Please draw the right-hand arm that carries a robot's upper door from a rail far behind it. Datum: floor between the wheels, x right, y rear, z up; the door is at its lowest, and rises 284.6 mm.

The door's three bosses end at y −196, x 199.2, z 362, 466 and 570, for 2.9 mm screws from behind. The arm enters through a slit from x 190 to 194, whose ends are at z 324 and 892. Two bars form the slit and are fitted after the arm; spacers between them, at y −176, leave it free only from z 334 to 882. Another door's drive fills the space behind it out to x 189.7, as far back as y −99. The outer shell's ribs begin at x 199.

The carriage's face is at x 181, with M3 threads at y −38 and −18, z 519.7 and 539.7. The belt clamp meets the same plane, with 2.9 mm screws at y −4, z 580 and 594. Its belt runs over a pulley at y 15, z 548 and an idler above it at z 902; both are 26 mm across and reach out past this plane. An inductive end sensor faces it from x 178, at y 16, z 590, with a range of 4 mm.

A blocked door can load this arm with 38 N at y −245. We build 3,000 a year.

Slit and carriage lie in different planes, 10 mm apart, and the other door's drive stands between them. So the arm runs outside that drive and steps inward only behind it.

It is 2 mm DC01 sheet, laser-cut, bent and powder coated. The front part lies at x 191 to 193, with 1 mm of air on each side in the slit and 1.3 mm over the drive. At y −73 it turns in at 45 degrees to the carriage's plane, x 181. A short flange in front turns outward behind the door's bosses.

The long reach needs depth, not thickness. At y −81 the web is 93 mm high, and 38 N × 164 mm gives only about 2 MPa there. The lower edge slopes up from z 349 to the carriage, which saves weight that the motor would have to lift. The tail runs to y 23, past the belt clamp, and serves as the sensor's target 3 mm away. Its lower edge, at z 571, clears the pulley by 10 mm; with the door up, its top is at z 885.6 and clears the idler by 3.4 mm.

The model, in build123d:

```python
"""Upper right bracket."""

import math
from build123d import *

SIDES = (-1, 1)
CORNERS = [(sx, sy) for sy in SIDES for sx in SIDES]
DEPTH = 490
END = DEPTH / 2
SLOT_IN = 180
SLOT_LOW = 324
SLIT = 4
SLOT_BARS = {"inner": 6, "outer": 3}
SLOT_BAR_X = {"inner": SLOT_IN + SLIT, "outer": SLOT_IN + 2 * SLIT + SLOT_BARS["inner"]}
SLOT_RELIEF = 25
SHELL_FRONT = -182
DOOR_LOW = 264
UPPER_DOOR_HIGH = 368
DOOR_SEAT_Y, UPPER_BOSS_X, LOWER_BOSS_X = -196, 199.2, 174.5
UPPER_BOSS_Z, LOWER_BOSS_Z = (362, 466, 570), (362, 454, 545)
CLEAR = {2.9: 3.4, 3: 3.4, 3.5: 4.2, 4: 4.5, 5: 5.5, 6: 6.6, 8: 9}  # metric screws: ISO 273, medium; 2.9 and 3.5 are tapping screws
FRAME_X = 168
RAIL_Y = {"lower": -155, "upper": -28}
RAIL_LOW = 507
CARRIAGE, CARRIAGE_SCREWS = (45.4, 27, 13), 20  # long carriage, M3
CARRIAGE_Z, SEAT_X = RAIL_LOW + CARRIAGE[0] / 2, FRAME_X + CARRIAGE[2]
SHAFT_Z = 548
SHAFT_Y = {door: y + 43 for door, y in RAIL_Y.items()}
GRIP_Z = SHAFT_Z + 39
GRIP_SCREWS = [(-19, -7), (-19, 7)]
BRACKET_T, BRACKET_OUT, BRACKET_LOW = 2, SLOT_BAR_X["outer"] - SLIT + 1, SLOT_LOW + SLOT_RELIEF


def facing(axis, at):
    """A sketch plane square to x (drawn in y, z), y (drawn in x, z; its normal is -y) or z."""
    return {"x": Plane.YZ.offset(at), "y": Plane.XZ.offset(-at), "z": Plane.XY.offset(at)}[axis]


def prism(plane, face, amount, taper=0):
    """The face, laid on the plane and extruded; a taper narrows it on the way."""
    way = plane.z_dir * math.copysign(1, amount)
    solid = Solid.extrude(plane * face, way * abs(amount))
    if taper:
        walls = [f for f in solid.faces() if abs(f.normal_at().dot(way)) < 0.5]
        solid = solid.draft(walls, Plane(origin=plane.origin, z_dir=way), taper)
    return solid


def pin(at, way, d, length, taper=0):
    """A cylinder from a point along a direction; a taper narrows it."""
    plane = Plane(origin=at, z_dir=way)
    if taper:
        return Solid.make_cone(d / 2, d / 2 - length * math.tan(math.radians(taper)), length, plane)
    return Solid.make_cylinder(d / 2, length, plane)


def polygon(*points):
    face = Face(Wire.make_polygon([(u, v, 0) for u, v in points]))
    return face if face.normal_at().Z > 0 else Face(Wire.make_polygon([(u, v, 0) for u, v in points[::-1]]))


def bent(points, t, r=None):
    """The section of a bent sheet of thickness t along its middle line, with inside radius r."""
    r = r or t
    line = [Vector(*p) for p in points]
    ways = [(b - a).normalized() for a, b in zip(line, line[1:])]
    left, right, radii = [], [], []
    for p, before, after in zip(line, [ways[0], *ways], [*ways, ways[-1]]):
        across = Vector(0, 0, 1).cross(before + after) * (t / 2 / (1 + before.dot(after)))
        left.append(p + across)
        right.append(p - across)
        if abs(turn := before.cross(after).Z) > 1e-6:
            radii += [(p + across, r if turn > 0 else r + t), (p - across, r + t if turn > 0 else r)]
    face = polygon(*[(p.X, p.Y) for p in left + right[::-1]])
    for corner, radius in radii:
        face = face.fillet_2d(radius, [face.vertices().sort_by_distance(corner)[0]])
    return face


def holes(axis, at, spots, d, depth=20):
    """Round holes square to a sheet that lies at that coordinate."""
    plane = facing(axis, at)
    return [pin(plane.from_local_coords((u, v, -depth / 2)), plane.z_dir, d, depth) for u, v in spots]


def grid(centre, size):
    """The four corners of a hole pattern."""
    return [(centre[0] + sx * size[0] / 2, centre[1] + sy * size[1] / 2) for sx, sy in CORNERS]


def carriage_spots(door):
    return grid((RAIL_Y[door], CARRIAGE_Z), (CARRIAGE_SCREWS, CARRIAGE_SCREWS))


def grip_spots(door):
    return [(SHAFT_Y[door] + y, GRIP_Z + z) for y, z in GRIP_SCREWS]


door = "upper"
side = 1

t, rail, tail = BRACKET_T, RAIL_Y[door], SHAFT_Y[door] + 8
seat, web, low, high = DOOR_SEAT_Y + t / 2, SEAT_X + t / 2, CARRIAGE_Z - 22, GRIP_Z + 14
if door == "lower":
    boss_x, boss_z = LOWER_BOSS_X, LOWER_BOSS_Z
    line = [(boss_x - 4.5, seat), (web, seat), (web, tail)]
    knee = [(rail + 17, low - 20)]
    brow = [(rail, high), (SHELL_FRONT + 8, boss_z[-1] + 12)]
else:
    boss_x, boss_z, out, jog = UPPER_BOSS_X, UPPER_BOSS_Z, BRACKET_OUT + t / 2, rail - 45
    line = [(boss_x + 4.5, seat), (out, seat), (out, jog), (web, jog + out - web), (web, tail)]
    knee = [(jog - 8, low), (rail + 17, low)]
    brow = [(jog - 8, high), (SHELL_FRONT + 22, boss_z[-1] + 12)]
outline = [(-END, BRACKET_LOW), (SHELL_FRONT + 8, BRACKET_LOW), *knee, (rail + 17, GRIP_Z - 16), (tail, GRIP_Z - 16), (tail, high), *brow, (-END, brow[-1][1])]
with BuildPart(mode=Mode.PRIVATE) as bracket:
    add(prism(facing("z", DOOR_LOW), bent(line, t), UPPER_DOOR_HIGH))
    with BuildSketch(facing("x", FRAME_X)) as shape:
        add(polygon(*outline))
        fillet(shape.vertices().filter_by(lambda v: v.X > SHELL_FRONT), 4)
    extrude(amount=40, mode=Mode.INTERSECT)
    add(holes("y", seat, [(boss_x, z) for z in boss_z], CLEAR[2.9], 4), mode=Mode.SUBTRACT)
    add(holes("x", web, carriage_spots(door) + grip_spots(door), CLEAR[3], 4), mode=Mode.SUBTRACT)

result = bracket.part if side > 0 else bracket.part.mirror(Plane.YZ)
```
